- Cools the processor of a quadcopter's onboard computer.
- Datum: centre of the processor's top face, 16 x 16 mm, z up.
- Heat: 6.5 W at most, if all the board's own power ends in the processor.
- Air: up to 35 °C, stirred by the rotors but not blown at the part.
- Room: x from -23 to 21 mm, between a plug header and a USB socket; y from -21 to 26 mm, the board's edges; leads cross 11.5 mm above the processor.
- No holes in the computer board are free for it.
- Light, since it flies. Ten a year.

Without free holes the sink has to be glued on with thermal adhesive, so its underside is faced flat. I fill most of the room: 41 x 40 mm and 9.5 mm high.

Sixteen fins, 0.9 mm thick with 1.5 mm gaps, stand in two groups beside a 5.6 mm aisle. The two fins nearest the aisle on each side are lower. Fin sides and floor give about 95 cm². With 15 W/m²K, my guess for stirred air, 6.5 W warms it by 6.5/(0.0095 x 15) = 46 K, so about 81 °C on the hottest day. Narrow gaps breathe poorly in still air, so this needs a test on the bench with the rotors off.

The 2.5 mm base spreads the heat from the small processor out to the fins. In 6061 the part weighs about 21 g. It is milled from block, since ten pieces don't justify a die for a profile.

CAD program (CadQuery, mm):

```python
"""Heat sink."""

import cadquery as cq

SINK_SIZE = (41, 40)
SINK_BASE = 2.5
SINK_HEIGHT = 9.5
FIN, FIN_GAP, FIN_COUNT, FIN_DIPS = 0.9, 1.5, 8, (2, 1)  # fins each side of the middle aisle; the nearest two are lower
FIN_XS = [SINK_SIZE[0] / 2 - FIN / 2 - k * (FIN + FIN_GAP) for k in reversed(range(FIN_COUNT))]

sink = cq.Workplane("XY").rect(*SINK_SIZE).extrude(SINK_BASE)
for k, x in enumerate(FIN_XS):
    height = SINK_HEIGHT - (FIN_DIPS[k] if k < len(FIN_DIPS) else 0)
    fins = cq.Workplane("XY").pushPoints([(x, 0), (-x, 0)]).rect(FIN, SINK_SIZE[1]).extrude(height)
    sink = sink.union(fins)

result = sink
```
